This tray carries the circuit boards in a drone's fuselage and stops the battery from sliding back. One goes into each of 2,000 aircraft a year.

Measure y aft from the wing's leading edge and x from the middle. The tray is bonded to a foam ledge. The bay is 82 mm wide from y = 33 to 128, narrowing to 66 mm at y = 192 and 53 mm at y = 218.

The power board's M3 holes are at x ±31, y 40 and x ±22, y 121. The autopilot's are at x ±15.25, y 145.75 and 176.25. The screws go in from above, and nobody can reach underneath afterwards. A receiver, 20 x 14 mm, sits at y = 202. A bulkhead stands in the tray on two tenons, each 12 x 2 mm, centred at x ±12, y 211.

A duct in the ledge, 50 mm wide to y = 135 and 18 mm to y = 190, brings cooling air for the boards. The battery, 65 mm wide, ends at y = 32.5 and can push aft with 42 N.

Everything here lies in one plane, so I cut the tray by laser from 2 mm birch plywood. It follows the bay with a little over 1 mm to spare on each side for glue, and starts at y = 33.5, 1 mm behind the battery.

The screws need captive threads. Eight holes of 4.16 mm take pronged T-nuts with 4.2 mm barrels, pressed in from below before the tray is glued down.

Two windows open the duct to the boards: 48 x 71.5 mm under the power board and 18 x 48 mm under the autopilot. The first leaves a strip only 6 mm wide along the front edge, where the battery pushes. Spread over 65 mm, 42 N is 0.65 N/mm. Held at both ends over 48 mm, the strip bends with 125 N mm, or about 10 MPa, which plywood stands.

The bulkhead's slots are 12.3 x 2.3 mm, and nearly 6 mm of wood remains behind them. The receiver's place stays solid.

CAD program (OpenSCAD, mm):

```openscad
// Board tray.

$fn = 96;
eps = 0.01;

PLY = 2.0;
BOOM_FROM = 212;
FRAME_T = 2;
FRAME_TENON = 12;
TRAY_FROM = 33;
TENON_W = 12;
T_NUT = 4.2;
POWER_Y = 80;
POWER_HOLES = [[31, -40], [-31, -40], [22, 41], [-22, 41]];
FLIGHT_Y = 161;
FLIGHT_HOLES = [for (x = [1, -1], y = [1, -1]) [x * 15.25, y * 15.25]];

// Half an outline, completed by its mirror image.
function both_sides(points) = concat(
    points,
    [for (i = [len(points) - 1 : -1 : 0]) [-points[i][0], points[i][1]]]
);

// A convex polygon with rounded corners.
module outline(points, radius) {
    offset(r = radius) offset(delta = -radius) polygon(points);
}

module rect(u0, u1, v0, v1, radius) {
    outline([[u0, v0], [u1, v0], [u1, v1], [u0, v1]], radius);
}

module board_screws() {
    for (board = [[POWER_Y, POWER_HOLES], [FLIGHT_Y, FLIGHT_HOLES]])
        for (p = board[1])
            translate([p[0], board[0] + p[1]])
                circle(r = T_NUT / 2 - 0.02);
}

module tray() {
    difference() {
        linear_extrude(height = PLY)
            outline(both_sides([
                [39.8, TRAY_FROM + 0.5],
                [39.8, 128],
                [31.8, 192],
                [25.3, BOOM_FROM + 6]
            ]), 2);

        translate([0, 0, -eps])
            linear_extrude(height = PLY + 2 * eps) {
                for (side = [-1, 1])
                    translate([side * FRAME_TENON, BOOM_FROM - FRAME_T / 2])
                        square([TENON_W + 0.3, FRAME_T + 0.3], center = true);
                board_screws();
                rect(-24, 24, POWER_Y - 40.5, POWER_Y + 31, 6);
                rect(-9, 9, FLIGHT_Y - 24, FLIGHT_Y + 24, 5);
            }
    }
}

tray();
```
